Each of the two 10 W halogen lamps in an underwater camera head needs a reflector that also holds it and gets its heat into the aluminium face plate. That makes 24 a year, in a dry, closed space.

Datum is the plate's front face on the lamp's axis. The plate is 5 mm thick with a 20 mm hole and a 22 mm recess 0.8 mm deep; a glass pane lies 0.1 mm in front of it. The lamp is a 9 mm capsule that reaches from 26.5 mm to 1 mm behind the datum. It plugs into a ceramic holder, 8 mm in diameter and 8 mm long, that starts at 26.5 mm and goes backward. From 7.5 mm back, the camera's bracket runs 10.5 mm from the axis. On the other side of the right lamp, from 19.7 mm back, the rim of the head's tilt gear turns 6.5 mm from the axis.

Heat decides the fit: the reflector is 20.03 mm in diameter and presses into the plate's 20 mm hole, touching it over about 4 mm of length. Aluminium conducts well and turns to a bright surface, so it needs no coating to reflect.

It is a single turned piece. The bowl opens in three cones from 10.5 mm at the lamp to 18.6 mm at the front. The lamp has 0.75 mm of air round it. A 21.4 mm lip lies in the plate's recess, 0.2 mm below its face, so it stops the press fit at the right depth and stays off the glass.

Behind the plate the outside tapers to 12 mm, which clears the camera's bracket by about 0.9 mm at its front edge, and the tilt gear's rim by 0.5 mm. The rear end has an 8 mm bore, 4.5 mm long, in which the ceramic holder is cemented. The holder's back stays free for its wires.

The model, in OpenSCAD:

```openscad
// Reflector.

$fn = 96;

LAMP_D = 20;
HOLDER_Z = -26.5;
HOLDER_D = 8;
LIP_D = 22;  // the reflectors' lips lie between face plate and window
LIP_DEPTH = 0.8;

REFLECTOR_END = -31;
REFLECTOR_NECK = -19;
LAMP_ROOM = 10.5;
CHAMFER = 0.3;

// A half section, r and z, to revolve about Z.
REFLECTOR = [
    // outside, from the end up to the lip
    [HOLDER_D / 2, REFLECTOR_END],
    [5 - CHAMFER, REFLECTOR_END],
    [5, REFLECTOR_END + CHAMFER],
    [5, HOLDER_Z - 2],
    [6, HOLDER_Z - 1],
    [6, REFLECTOR_NECK],
    [LAMP_D / 2 + 0.015, -6],
    [LAMP_D / 2 + 0.015, -LIP_DEPTH],
    [LIP_D / 2 - 0.3, -LIP_DEPTH],
    [LIP_D / 2 - 0.3, -0.2],
    // inside, back down to the holder
    [9.3, -0.2],
    [8.5, -7],
    [7, -13],
    [LAMP_ROOM / 2, REFLECTOR_NECK],
    [LAMP_ROOM / 2, HOLDER_Z],
    [HOLDER_D / 2, HOLDER_Z]
];

module reflector() {
    rotate_extrude()
        polygon(REFLECTOR);
}

reflector();
```
